Glass slides lie on a microscope's level, turning stage. Two clips keep each slide from shifting while the stage is turned.

- Each clip is held by one M3 screw with a 5.6 mm head. Take that screw as the origin and the stage's face as z = 0.
- The slide is 1 mm thick. Its near edge lies at y = 29 and its far edge at y = 55.
- Press on the glass with 0.1 to 0.5 N: enough to hold a 5 g slide, and too little to crack a cover glass.
- The user pushes the slide in under the clip with one hand, from the far side, without lifting the clip first.
- Stay less than 3.1 mm above the stage with a slide in place. The clips turn with the stage, and the 40x objective, in focus, swings over their ends at that height.
- No sharp corners; fingers and cleaning fluids touch it daily.
- 4,000 a year, two per microscope.

So light a force over a 1 mm lift asks for a long, thin leaf. I cut it by laser from 301 stainless spring strip, 0.3 mm thick and 7 mm wide, and form it on a multi-slide. It needs no plating.

The leaf lies flat under the screw, rises 2.5 mm in an arch, and comes down to touch at y = 38, well inside the slide's edge. The arch lifts it over that edge, so only the tip touches the glass. From screw head to tip is about 35 mm. The stiffness is 3 x 190,000 x 0.0158 / 35³ = 0.21 N/mm, so a 1 mm slide is held with about 0.2 N. The bending stress is near 70 MPa, far below what the strip stands.

Beyond the contact the end turns up by 1.5 mm, more than the slide's thickness, so the glass slips under by itself. With a slide in, the top of that end stands at 1.8 + 1 + 0.2 = 3.0 mm, the last 0.2 mm coming from the leaf's tilt. This is only 0.1 mm under the limit, so the turn-up may be formed as low as 1.2 mm, but no higher than 1.5 mm. Bends have an inner radius of 2 mm, and corners are rounded to 2.5 mm.

The model, in CadQuery:

```python
"""Stage clip."""

import math

import cadquery as cq

CLIP_T = 0.3
CLIP_W = 7
CLIP_L = 42
CLIP_BEND = 2
CLIP_CORNER = 2.5


def clip_line():
    z = CLIP_T / 2
    return [(-4, z), (5, z), (12, z + 2.5), (CLIP_L - 4, z - 0.03), (CLIP_L, z + 1.5)]


def clip_side(d):
    """The clip line moved sideways by d, with mitred corners."""
    line = clip_line()
    angles = [math.atan2(q[1] - p[1], q[0] - p[0]) for p, q in zip(line, line[1:])]
    angles = [angles[0], *angles, angles[-1]]
    points = []
    for (y, z), a, b in zip(line, angles, angles[1:]):
        mitre = d / math.cos((b - a) / 2)
        middle = (a + b) / 2
        points.append((y - mitre * math.sin(middle), z + mitre * math.cos(middle)))
    return points


# An arched leaf, screwed down at one end
lower = clip_side(-CLIP_T / 2)
upper = clip_side(CLIP_T / 2)
clip = (
    cq.Workplane("YZ")
    .polyline(lower + upper[::-1])
    .close()
    .extrude(CLIP_W / 2, both=True)
)

# The bends: CLIP_BEND inside, one thickness more outside
for inside, outside in (
    (upper[1], lower[1]),
    (lower[2], upper[2]),
    (upper[3], lower[3]),
):
    for point, radius in ((inside, CLIP_BEND), (outside, CLIP_BEND + CLIP_T)):
        clip = clip.edges(cq.selectors.NearestToPointSelector((0, *point))).fillet(radius)

y0, y1 = clip_line()[0][0], CLIP_L + 0.1
outline = (
    cq.Workplane("XY", origin=(0, (y0 + y1) / 2, -1))
    .rect(CLIP_W, y1 - y0)
    .extrude(6)
    .edges("|Z")
    .fillet(CLIP_CORNER)
)
screw_hole = cq.Workplane("XY", origin=(0, 0, -1)).circle(1.6).extrude(6)

result = clip.intersect(outline).cut(screw_hole)
```
